When a robot's shoulder joint creeps past its travel, a steel stop on the arm meets a fixed ledge. Design the cushion between them, one for each end of the stop: 1,200 a year.

The stop is a curved plate, 12.7 mm thick, between radii 93 and 118 about the joint. The ledge covers radii 93 to 125, and 10.7 mm of the plate's thickness: the 2 mm next to the arm pass it by. The cushion touches first and takes about 5 J. After 7 mm of squeeze, bare steel beside it must take over, so leave at least 7 mm of the plate's radial width for that, on the inner side. The outer side is open. The plate can be cut to suit your shape.

The cushion must not creep out of its place, even after years of rest and a few hard knocks. Expect grease and 5 to 40 °C.

Polyurethane of about 90 Shore A suits a small, hard cushion near grease. The pad is a plain outline, so it is cut by water jet from 12.7 mm sheet, as thick as the stop. A laser would char polyurethane this thick and give off hydrogen cyanide.

- **Length:** 22 mm, so that 7 mm of squeeze is about a third.
- **Width:** 15 mm. With 1.2 mm left beside it for bulging, the plate keeps 7.3 mm of steel on the inner side. At full squeeze the pad swells by about 1.6 mm a side, so near the end it touches that steel and bulges on toward the open side.
- **Load:** 5 J over 7 mm is a mean force of 5 / 0.007 = 714 N, or 4.45 MPa on the 15 × 10.7 mm that meet the ledge.
- **Hold:** a round key of Ø6 grows out of the rear end through a neck about 4 mm wide. It sits in a matching hole in the plate and keeps the pad from being pulled out lengthways. Glue keeps it from sliding out sideways.

The model, in CadQuery:

```python
"""Large stop pad. The origin is the middle of its rear end, on one face of the sheet; x points to the ledge.
The middle of its front end, at x = 22, lies at radius 109 about the joint."""

import cadquery as cq

thick = 12.7
length, width = 22, 15
PAD_KEY = 6
PAD_SUNK = 2.2

blank = (
    cq.Workplane("XY")
    .box(length, width, thick, centered=(False, True, False))
    .edges("|Z")
    .fillet(1)
)
key = cq.Workplane("XY").center(-PAD_SUNK, 0).circle(PAD_KEY / 2).extrude(thick)

result = (
    blank.union(key)
    .edges("|Z")
    .edges(cq.selectors.BoxSelector((-0.1, -PAD_KEY / 2, 0), (0.1, PAD_KEY / 2, thick)))
    .fillet(0.3)
)
```
